Beginners in gloves turn this knob to set the latitude of a telescope mount, against as much as 2.2 N·m. From its inner end, it sits on a 7.95 mm steel journal that has two flats at right angles centred at 7 mm; a thrust ball bearing, 8 × 16 × 5, lies against that end and must stand out 2 mm, and an M6 flange nut, 14.2 mm across and 9.1 high, bears on the knob at 14 mm, on a tail that ends at 24 mm. The nut's pull of up to 1.74 kN goes through the knob into the bearing, and we need 300 a year.

The knob is both a handle and a link in the pull's path. Two recesses face each other: one 16.2 mm wide and 3 deep houses the bearing, which the journal centres, and one 16 mm wide and 10 deep hides the nut, so no hexagon meets the hand. Between them 11 mm of metal carries the 1.74 kN in compression.

The grip is 40 mm across and 11 thick, with a knurled rim and 1.5 mm chamfers. At 2.2 N·m the rim needs 110 N, which is heavy but possible with a whole hand. A rim of hub size, 25 mm, would need 176 N.

The 25 mm hub leaves 8.5 mm of wall round the journal, enough for two M4 set screws on the flats. They carry only torque, because the nut holds the knob endways.

6061-T6 is light and can be anodised red. Rim, bore and bearing recess are turned in one chucking.

The model, in FreeCAD:

```python
"""Latitude knob."""

import FreeCAD as App
import Part
from FreeCAD import Vector

EDGE, LEAD_IN = 0.5, 0.3  # chamfers
SCREW_D = 8
THRUST_BEARING = (8, 16, 5)
THRUST_SUNK = 3
THRUST_PLAY = 0.2
KNOB_D = 40
KNOB_T = 11
KNOB_HUB_D = 25
KNOB_HUB_L = 13
KNOB_EDGE = 1.5
KNOB_SET = 7
KNOB_NUT_ROOM, KNOB_NUT_SINK = 16, 10
KNOB_L = KNOB_HUB_L + KNOB_T


def turned(*corners):
    """Half a section about z, from corners (diameter, z) or (diameter, z, chamfer)."""
    ends = [Vector(c[0] / 2, 0, c[1]) for c in corners]
    points = []
    for i, c in enumerate(corners):
        if len(c) == 3:
            before = (ends[i - 1] - ends[i]).normalize()
            after = (ends[(i + 1) % len(ends)] - ends[i]).normalize()
            points += [ends[i] + before * c[2], ends[i] + after * c[2]]
        else:
            points.append(ends[i])
    return Part.Face(Part.makePolygon(points + points[:1]))


recess, floor = THRUST_BEARING[1] + THRUST_PLAY, KNOB_L - KNOB_NUT_SINK
# the rim is diamond knurled
half = turned((SCREW_D, THRUST_SUNK), (recess, THRUST_SUNK), (recess, 0, LEAD_IN), (KNOB_HUB_D, 0, EDGE), (KNOB_HUB_D, KNOB_HUB_L), (KNOB_D, KNOB_HUB_L, KNOB_EDGE),
              (KNOB_D, KNOB_L, KNOB_EDGE), (KNOB_NUT_ROOM, KNOB_L, EDGE), (KNOB_NUT_ROOM, floor), (SCREW_D, floor))
knob = half.revolve(Vector(0, 0, 0), Vector(0, 0, 1), 360)
for direction in (Vector(0, -1, 0), Vector(1, 0, 0)):
    knob = knob.cut(Part.makeCylinder(4 / 2, KNOB_HUB_D, Vector(0, 0, KNOB_SET), direction))

result = knob
Part.show(result)
```
